This shaft carries everything that turns in a 200 W servo motor (20,000 a year), at up to 5,000 rpm and 1.91 Nm. Positions are from the mounting face, positive outward. A pinion with a 14 mm bore is drawn onto the end, at +8.5, by an M4 screw. Behind it sit a 14 mm lip seal from +2 to −1, a 15 × 32 × 9 bearing from −3.5 to −12.5, a rotor yoke with a 17 mm bore from −20.5 to −37.5, a brake hub from −66.1 to −70.1 with a 14.02 mm bore and flats 12.56 mm apart, a 12 × 28 × 8 bearing from −70.1 to −78.1, and an encoder hub with an 8 mm bore, held by an M3 screw against the end at −85. The brake's 18 mm bore surrounds the shaft from −48 to −62.5. The pinion loads it with 245 N across at +6.5 and 68 N along, and a knock on the end mustn't shift the front bearing.

All seats are round and must run true to each other, so the shaft is turned from C45 bar and ground between 60° centres in its two threaded ends. 

A 19 mm collar separates front bearing and yoke. From there the diameters only fall toward the rear: 17.03, 16, 13.96, 12.005, 11 and 7.995 mm. Each part slides freely over the smaller seats to its own. The yoke's seat has 0.03 mm of interference; the 16 mm waist clears the brake's bore by 1 mm all round.

The front bearing lies between the collar and a circlip in a groove of 14.3 mm, which takes a knock from outside. At four of the seats, undercuts 1.3 mm wide and 0.2 mm deep let the wheel reach the shoulders.

Untreated, the shaft would be too soft for its seal. At 5,000 rpm the lip rubs at 3.7 m/s, which calls for at least 45 HRC, and untreated C45 stays below 25 HRC, so the lip would wear a groove and leak. Before grinding, the 14 mm diameter is therefore induction-hardened to 50–55 HRC from 0 to +3, about 1 mm deep; it is then plunge-ground, so that no spiral marks carry oil past the lip. The hard band ends 2.5 mm short of the circlip's groove, which stays tough for the knocks.

Two flats 12.5 mm apart drive the brake hub. Bending at the front bearing is 245 N × 14.5 mm = 3.6 Nm, only about 11 MPa, so the fits set the diameters.

The part in build123d (millimetres):

```python
"""Shaft."""

import math
from build123d import *

Z_HOUSING = -48
M3_CORE = 2.5
POINT = 1 / math.tan(math.radians(59)) / 2  # height of a 118 degree drill point, per diameter
FRONT_BEARING = (15, 32, 9)  # 6002 with C3 clearance
Z_FRONT_BEARING = -3.5
CLIP_T, CLIP_GROOVE_D, CLIP_GROOVE_W, CLIP_EDGE = 1, 14.3, 1.1, 1.2  # DIN 471 15 x 1; takes a knock on the stub
Z_RETAINER = Z_FRONT_BEARING - FRONT_BEARING[2]
LAYERS = 34
SHEET_T = 0.5
CORE_L = LAYERS * SHEET_T
Z_CORE = -20.5
STUB_D, Z_STUB, STUB_CHAMFER = 14, 8.5, 0.6  # 14 h6; induction-hardened to 50-55 HRC from z = 0 to 3 for the seal's lip, then plunge-ground
STUB_THREAD, STUB_THREAD_L, STUB_CORE, STUB_CORE_L = 4, 8, 3.3, 10.5
COLLAR_D, YOKE_SEAT_D, WAIST_D = 19, 17.03, 16
HUB_SEAT_D, HUB_FLATS, NECK_D, TAIL_D, Z_TAIL = 13.96, 12.5, 11, 7.995, -85
TAIL_THREAD_L, TAIL_CORE_L = 7.5, 9
BEARING_FIT = 0.005  # k5
UNDERCUT_W, UNDERCUT = 1.3, 0.2  # at the ground shoulders
BRAKE_L = 14.5
AIR_GAP = 0.2  # between the brake's body and its armature, while the brake holds
ARMATURE_T = 2.8
BRAKE_HUB_L = 4
HUB_CLEAR = 0.6
Z_POLES = Z_HOUSING - BRAKE_L
Z_ARMATURE = Z_POLES - AIR_GAP
Z_DISC = Z_ARMATURE - ARMATURE_T
Z_BRAKE_HUB = Z_DISC - HUB_CLEAR
REAR_BEARING = (12, 28, 8)  # 6001 with C3 clearance
Z_REAR_BEARING = Z_BRAKE_HUB - BRAKE_HUB_L
Z_WAVE = Z_REAR_BEARING - REAR_BEARING[2]


def figure(corners, plane=Plane.XY):
    """A sketch through corners (x, y), rounded where a radius follows."""
    ring = [c[:2] for c in corners]
    if sum(a[0] * b[1] - a[1] * b[0] for a, b in zip(ring, ring[1:] + ring[:1])) < 0:
        ring.reverse()
    with BuildSketch(plane) as sketch:
        Polygon(*ring, align=None)
        for x, y, radius in (c for c in corners if len(c) == 3):
            fillet(sketch.vertices().sort_by_distance((x, y, 0))[0], radius)
    return sketch.sketch


def section(corners):
    """Half section (radius, z), to be revolved."""
    return figure(corners, Plane.XZ)


def level(z):
    return Plane.XY.offset(z)


def blind_hole(d, depth, core, core_depth):
    """Half section of a tapped blind hole that goes down from z = 0."""
    return [(0, 0), (d / 2, 0), (d / 2, -depth), (core / 2, -depth), (core / 2, -core_depth), (0, -core_depth - POINT * core)]


def tapped(*sizes):
    with BuildPart() as hole:
        revolve(section(blind_hole(*sizes)), Axis.Z)
    return hole.part


FRONT_SEAT_D, REAR_SEAT_D = FRONT_BEARING[0] + BEARING_FIT, REAR_BEARING[0] + BEARING_FIT
Z_CLIP_FLANK = Z_FRONT_BEARING + CLIP_T
Z_FRONT_SEAT, Z_YOKE_END, Z_HUB_SEAT_END, Z_REAR_SEAT_END = Z_CLIP_FLANK + CLIP_EDGE + 0.9, Z_CORE - CORE_L - 0.5, Z_REAR_BEARING + 0.2, Z_WAVE - 0.5
Z_NECK_END = Z_REAR_SEAT_END - 0.6
SHAFT_FRONT = [(STUB_D - 2 * STUB_CHAMFER, Z_STUB), (STUB_D, Z_STUB - STUB_CHAMFER), (STUB_D, Z_FRONT_SEAT), (FRONT_SEAT_D, Z_CLIP_FLANK + CLIP_EDGE),
               (FRONT_SEAT_D, Z_RETAINER), (COLLAR_D - 0.6, Z_RETAINER), (COLLAR_D, Z_RETAINER - 0.3)]
SHAFT_REAR = [(TAIL_D - 0.6, Z_TAIL), (TAIL_D, Z_TAIL + 0.3), (TAIL_D, Z_NECK_END), (NECK_D, Z_NECK_END),
              (REAR_SEAT_D, Z_REAR_SEAT_END), (REAR_SEAT_D, Z_HUB_SEAT_END), (HUB_SEAT_D - 0.6, Z_HUB_SEAT_END),
              (HUB_SEAT_D, Z_HUB_SEAT_END + 0.3), (HUB_SEAT_D, Z_BRAKE_HUB), (WAIST_D, Z_BRAKE_HUB), (WAIST_D, Z_YOKE_END - 1.5), (YOKE_SEAT_D, Z_YOKE_END),
              (YOKE_SEAT_D, Z_CORE), (COLLAR_D - 0.6, Z_CORE), (COLLAR_D, Z_CORE + 0.3)]
UNDERCUTS = [(FRONT_SEAT_D, Z_RETAINER), (YOKE_SEAT_D, Z_CORE - UNDERCUT_W), (HUB_SEAT_D, Z_BRAKE_HUB - UNDERCUT_W), (REAR_SEAT_D, Z_HUB_SEAT_END - UNDERCUT_W)]
STUB_SINK_D, TAIL_SINK_D = 4.6, 3.8  # the centres that the shaft is ground between


def tube(bore, outside, length):
    with BuildPart() as piece:
        with BuildSketch():
            Circle(outside / 2)
            Circle(bore / 2, mode=Mode.SUBTRACT)
        extrude(amount=length)
    return piece.part


with BuildPart() as shaft:
    revolve(section([(0, Z_STUB), *[(d / 2, z) for d, z in SHAFT_FRONT + SHAFT_REAR[::-1]], (0, Z_TAIL)]), Axis.Z)
    for d, z in UNDERCUTS:
        revolve(section([(d / 2 - UNDERCUT, z), (d / 2 + 1, z), (d / 2 + 1, z + UNDERCUT_W), (d / 2 - UNDERCUT, z + UNDERCUT_W)]), Axis.Z, mode=Mode.SUBTRACT)
    with Locations((0, 0, Z_CLIP_FLANK - CLIP_GROOVE_W)):  # groove of the circlip
        add(tube(CLIP_GROOVE_D, COLLAR_D, CLIP_GROOVE_W), mode=Mode.SUBTRACT)
    with BuildSketch(level(Z_BRAKE_HUB)):  # flats that drive the brake's hub
        with GridLocations(HUB_FLATS + 4, 0, 2, 1):
            Rectangle(4, WAIST_D)
    extrude(amount=-BRAKE_HUB_L, mode=Mode.SUBTRACT)
    with Locations((0, 0, Z_STUB)):
        add(tapped(STUB_THREAD, STUB_THREAD_L, STUB_CORE, STUB_CORE_L), mode=Mode.SUBTRACT)
        CounterSinkHole(1, STUB_SINK_D / 2, 3, 60)
    with Locations(Location((0, 0, Z_TAIL), (180, 0, 0))):
        add(tapped(3, TAIL_THREAD_L, M3_CORE, TAIL_CORE_L), mode=Mode.SUBTRACT)
        CounterSinkHole(1, TAIL_SINK_D / 2, 3, 60)

result = shaft.part
```
